- Moves 96 pipetting pistons together, up and down over 46 mm.
- Datum: the centre of the underside; x is the long direction.
- Below lies a piston plate with M4 threads at (±58, ±17). The flat heads of the pistons, in an area of 109 × 73 mm, are trapped between the two plates.
- Above, a lead nut drives through two 52 mm spacers, with M4 screws at (0, ±12).
- Two fixed pillars at (±64, 0) guide the motion through bought flanged bushes, 13.04 mm outside.
- Worst load: at the lower end, the nut pushes down with 520 N while four bolts at (±62, ±30) push back.
- Room inside the head: 156 × 104 mm.
- Indoors, dry; 150 a year.

The worst case is a beam: 520 N in the middle, carried at x ±62. The moment is 260 N × 62 mm = 16,100 N mm.

An 8 mm plate, 82 mm wide less the two screw holes, then sees about 20 MPa. Stiffness matters more, since the pistons should move equally: the plate bends 520 × 124³ / (48 × 69,000 × 3,500) = 0.09 mm without help from the piston plate.

Aluminium 6061-T6 keeps the moving mass low. The flat outline, 150 × 82 mm with 5 mm corners, is laser-cut and anodised, and its flat underside closes the pocket over the piston heads. No hole is needed for the lead screw, because the spacers hold the nut clear above.

The two bush seats are reamed to 13 mm for a 0.04 mm press fit; their spacing decides whether the plate runs freely. The nut's screws go into tapped holes, and the piston plate's screws pass through 4.5 mm holes.

CAD program (FreeCAD, mm):

```python
"""Drive plate."""

import FreeCAD as App
import Part
from FreeCAD import Vector

PLATE = 8
GUIDE_BUSH = 13
CLEAR = {3: 3.4, 4: 4.5, 5: 5.5, 6: 6.6}


def grid(du, dv):
    return [(x, y) for x in ((-du / 2, du / 2) if du else (0,)) for y in ((-dv / 2, dv / 2) if dv else (0,))]


NUT_SCREWS = grid(0, 24)
PILLARS = grid(128, 0)
PISTON_SCREWS = grid(116, 34)


def holes(spots, d, depth):
    return [Part.makeCylinder(d / 2, depth, Vector(x, y, PLATE - depth)) for x, y in spots]


plate = Part.makeBox(150, 82, PLATE, Vector(-75, -41, 0))
corners = [e for e in plate.Edges if abs(e.BoundBox.ZLength - PLATE) < 0.01]
plate = plate.makeFillet(5, corners)

cutters = holes(PILLARS, GUIDE_BUSH, PLATE)
cutters += holes(PISTON_SCREWS, CLEAR[4], PLATE)
cutters += holes(NUT_SCREWS, 4, PLATE)

result = plate.cut(cutters)
Part.show(result)
```
